Where a flat servo lead leaves its metal case, this part closes the hole against dew and dust and keeps the edge off the insulation. The lead is three round 1.0 mm cores side by side, 3.0 × 1.0 mm.

The hole is 2.6 × 4.4 mm with 0.8 mm corner radii, in a floor 0.5 mm thick, and the lead's long side lies along the hole's. Inside, measured from the hole's centre, the nearest end wall is 1.8 mm away and the side walls 3.3 mm, and the corners between them have 2.3 mm radii. A circuit board lies 4.6 mm above the floor. Users tug the lead outward and bend it sharply. Each year takes 4,000.

Sealing both hole and lead needs a part that gives, so it is moulded in NBR rubber.

The neck is 2.8 × 4.6 mm, 0.1 mm larger than the hole on each side, and the slot is 0.8 × 2.8 mm overall, smaller than the lead by 0.2 mm both ways. Rubber is thus squeezed against both the hole and the lead all round. About 0.9 mm of it remains around the slot.

The slot follows the cores: it is three 0.8 mm round holes at 1.0 mm pitch, joined by a 0.2 mm slit. Straight sides would press only on the backs of the cores and let dew in along the four grooves between them, each about 0.4 mm wide and 0.4 mm deep. Ridges of rubber fill these grooves to within 0.1 mm of the line where the cores touch, and there the cores are only 0.02 mm apart.

The collar goes in from inside. Its flange, 3.4 × 5.2 × 0.8 mm, overlaps the hole by 0.4 mm along the sides and 0.28 mm at the corners, so a tug on the lead pulls it tighter onto the floor. It clears the end wall by 0.1 mm.

The neck stands 0.7 mm out of the case, so the lead bends over rubber and not over the metal edge. Its outer rim is rounded to 0.3 mm.

The model, in CadQuery:

```python
"""Cable collar. Z = 0 is the floor of the lower case, on which its flange lies."""

import cadquery as cq

BODY_Z = -12.2
FLOOR_Z = -11.7  # both are heights in the whole servo; only their difference, the floor's thickness, counts here
CORE_D = 1.0
COLLAR_L, COLLAR_W, COLLAR_R, COLLAR_OUT = 2.8, 4.6, 0.9, 0.7
COLLAR_LIP = 0.3
COLLAR_LIP_T = 0.8
COLLAR_LIP_R = 1.5
COLLAR_GRIP = 0.2  # its hole is this much smaller than the collar, and its slot than the lead
COLLAR_SLIT = 0.2  # joins the slot's three round holes; the ridges beside it fill the grooves between the cores

slot = (
    cq.Workplane("XY")
    .pushPoints([(0, -CORE_D), (0, 0), (0, CORE_D)])
    .circle((CORE_D - COLLAR_GRIP) / 2)
    .extrude(COLLAR_L, both=True)
    .union(cq.Workplane("XY").rect(COLLAR_SLIT, 2 * CORE_D).extrude(COLLAR_L, both=True))
)

flange = (
    cq.Workplane("XY")
    .rect(COLLAR_L + 2 * COLLAR_LIP, COLLAR_W + 2 * COLLAR_LIP)
    .extrude(COLLAR_LIP_T)
    .edges("|Z")
    .fillet(COLLAR_LIP_R)
)

collar = (
    cq.Workplane("XY")
    .rect(COLLAR_L, COLLAR_W)
    .extrude(BODY_Z - FLOOR_Z - COLLAR_OUT)
    .edges("|Z")
    .fillet(COLLAR_R)
    .faces("<Z")
    .edges()
    .fillet(COLLAR_LIP)
    .union(flange)
    .cut(slot)
)

result = collar
```
